Air hoses leave the top of a boom near its tip, arch over, and drop to a clamp that hangs and turns below. Left alone they would rub on the hanger.

Take the hanger's pin as datum, with x along the boom.
- The boom is a 50 mm square steel tube that ends at x = −48.
- The hoses come out of its top face at x = −105: two of 8 mm and one of 4 mm.
- They should pass down at least 100 mm beyond the pin, in the boom's middle plane.
- The boom tilts from −26 to +30° while the hanger stays plumb.
- It must be possible to lay a hose in without taking off its fittings.
- A snagged hose may pull with 50 N.

We need 200 a year, for damp air.

A bent rod does this with one cheap piece, round wherever a hose lies on it. Cut square, the eye's open end would have a sharp rim right where the hoses go in, so the rod is rounded there by 1 mm. It lies on the boom's top, 30 mm of it on the tube for the weld, runs on straight and then dips by 16°. The dip brings the eye down to 6 mm below the boom's axis, 126 mm beyond the pin.

The eye is 22 mm inside, enough for two 8 mm hoses side by side with the 4 mm line. It wraps only 290°. The gap left beside the stem is 4.8 mm: an 8 mm hose goes in squeezed flat, with no air in it, and then stays in. The 4 mm line could slip out, so it must be tied to an 8 mm hose close above and below the eye. The eye stands to one side of the stem, so the stem is welded 15 mm off the middle and the hoses hang in the middle plane.

At the tube's end a 50 N pull gives 50 × 174 mm / 50 mm³ = 173 MPa in 8 mm rod. In 6 mm rod it would be 410, above the yield of S355.

CAD program (CadQuery, mm):

```python
"""Hose guide. A rod that leaves the boom's back, dips towards the level and ends in an open eye.

The origin is the middle of the rod's welded end: x = -78, y = -15, z = 29 from the hanger's pin, with z up from the boom's top.
"""

import math
import cadquery as cq

GUIDE_D = 8
GUIDE_LEG = 80
GUIDE_DIP = 16
GUIDE_BEND = 15
GUIDE_REACH = 125
GUIDE_EYE = 15
GUIDE_WRAP = 290
GUIDE_ROUND = 1  # on the eye's open end, where the hoses go in
Y = cq.Vector(0, 1, 0)
GUIDE_WAY = cq.Vector(math.cos(math.radians(GUIDE_DIP)), 0, -math.sin(math.radians(GUIDE_DIP)))
GUIDE_CENTRE = (
    cq.Vector(GUIDE_LEG, GUIDE_EYE, -GUIDE_BEND) + GUIDE_WAY.cross(Y) * GUIDE_BEND + GUIDE_WAY * GUIDE_REACH
)

stem = (
    cq.Workplane("XZ")
    .lineTo(GUIDE_LEG, 0)
    .tangentArcPoint(
        (
            GUIDE_BEND * math.sin(math.radians(GUIDE_DIP)),
            -GUIDE_BEND * (1 - math.cos(math.radians(GUIDE_DIP))),
        )
    )
    .polarLine(GUIDE_REACH, -GUIDE_DIP)
)
eye = (
    cq.Workplane(cq.Plane(GUIDE_CENTRE - Y * GUIDE_EYE, xDir=Y, normal=GUIDE_WAY))
    .circle(GUIDE_D / 2)
    .revolve(GUIDE_WRAP, (GUIDE_EYE, 0), (GUIDE_EYE, 1))
)
guide = (
    cq.Workplane("YZ")
    .circle(GUIDE_D / 2)
    .sweep(stem)
    .union(eye)
    .faces("%PLANE")
    .faces(">X")
    .edges()
    .fillet(GUIDE_ROUND)
)

result = guide
```
